This piece closes the upper end of a small motor, holds its bearing and serves as the encoder's deck. From the motor's top face: a 30.57 mm spigot rises 1.5 mm into it, the 4 x 9 x 4 bearing lies at 3 to 7 mm under a spring washer and shim 0.65 mm thick, and the deck lies at 10.5 mm, with a 4 mm shaft through it. Two M2 tie screws pass at radius 12.5 (0 and 180 degrees), heads on the deck; M2 studs 4 mm long stand at radius 13 (140 and 320 degrees), and two M2 screws at x ±5.5, y -8.5 mm reach 4 mm in. A cover of 30.2 mm inside slips over the deck's edge, and a cable clip with a 2 mm peg 3.5 mm long plugs into the side at 116 degrees, 4 mm up. Quantity: 1,000 a year.

The bearing must line up with the motor's spigot, so its 9 mm seat and the 30.6 mm recess open the same way and are bored in one chucking. 6061-T6 turns well and holds M2 threads. The outside is painted.

The seat ends at 7.65 mm, which is the bearing's top plus washer and shim. The shaft leaves through a 5 mm hole with 0.5 mm around it, which lets little brush dust up to the encoder.

Above the 2 mm recess the piece is solid for 8.5 mm. So the four M2 threads for studs and screws can be 5 mm deep and blind.

The edge steps from 33 to 30.05 mm for the last 1.7 mm. That centres the cover with less than 0.1 mm of gap a side. A blind 2 mm hole in the rim takes the cable clip's peg.

The model, in CadQuery:

```python
"""End bell."""

import math
import cadquery as cq

bell_z = 126
cover_z = 135
body_d = 33
edge = 0.2
pitch = {2: 0.4, 3: 0.5, 4: 0.7, 5: 0.8}  # ISO metric coarse
clear = {2: 2.2, 3: 3.4, 4: 4.5}  # ISO 273 clearance holes


def polar(r, angle):
    return r * math.cos(math.radians(angle)), r * math.sin(math.radians(angle))


def circle_of(pcd, count, first=0):
    return [polar(pcd / 2, first + 360 * k / count) for k in range(count)]


def tap_drill_depth(size, depth):
    return depth + 1.5 * pitch[size] + 0.1


motor_bearing = (4, 9, 4)  # 684
_, motor_seat_d, motor_w = motor_bearing
upper_motor_z = 129
wave_gap = 0.25
motor_shim_t = 0.4
spigot_h = 1.5
spigot_d = 30.6
tie_spots = circle_of(25, 2)
peg_d = 2
bell_h, cover_wall, cover_gap = cover_z - bell_z, 1.4, 0.2  # the cover bears on its pillars, not on its rim
standoff_angle = 116
standoff_z = 130
standoff_peg_l = 3.5
bell_seat = upper_motor_z + motor_w + wave_gap + motor_shim_t - bell_z
bell_section = [(motor_seat_d, spigot_h + 0.5, 0.3), (spigot_d, spigot_h + 0.5), (spigot_d, 0, 0.3), (body_d, 0), (body_d, bell_h - cover_gap, edge),
                (body_d - 2 * cover_wall - 0.15, bell_h - cover_gap), (body_d - 2 * cover_wall - 0.15, bell_h + spigot_h, 0.3),
                (5, bell_h + spigot_h), (5, bell_seat), (motor_seat_d, bell_seat)]
scallop_angles = (140, 320)
pillar_r = 13
pillar_thread = 5
pillar_spots = [polar(pillar_r, a) for a in scallop_angles]
track_r = 8.5
lamp_spots = [(-5.5, 0), (5.5, 0)]


def corners(section):
    """A section as (radius, z) points, with its chamfers cut."""
    points = [cq.Vector(c[0] / 2, c[1]) for c in section]
    out = []
    for k, corner in enumerate(section):
        size = corner[2] if len(corner) > 2 else 0
        neighbours = (points[k - 1], points[(k + 1) % len(points)])
        out += [points[k] + (p - points[k]).normalized() * size for p in neighbours] if size else [points[k]]
    return [(p.x, p.y) for p in out]


def radial(angle, r, z):
    """On the side of a round piece: z points outward, y upward."""
    return cq.Workplane(cq.Plane((*polar(r, angle), z), (*polar(1, angle + 90), 0), (*polar(1, angle), 0)))


top = cq.Workplane("XY", origin=(0, 0, bell_h + spigot_h))
thread_spots = pillar_spots + [(x, y - track_r) for x, y in lamp_spots]

result = (
    cq.Workplane("XZ")
    .polyline(corners(bell_section))
    .close()
    .revolve(360, (0, 0, 0), (0, 1, 0))
    .copyWorkplane(top)
    .pushPoints(tie_spots)
    .hole(clear[2], bell_h)
    .copyWorkplane(top)
    .pushPoints(thread_spots)
    .hole(2, pillar_thread)
    .copyWorkplane(top)
    .pushPoints(thread_spots)
    .hole(2 - pitch[2], tap_drill_depth(2, pillar_thread))
    .copyWorkplane(radial(standoff_angle, body_d / 2, standoff_z - bell_z))
    .pushPoints([(0, 0)])
    .hole(peg_d, standoff_peg_l + 0.5)
)
```
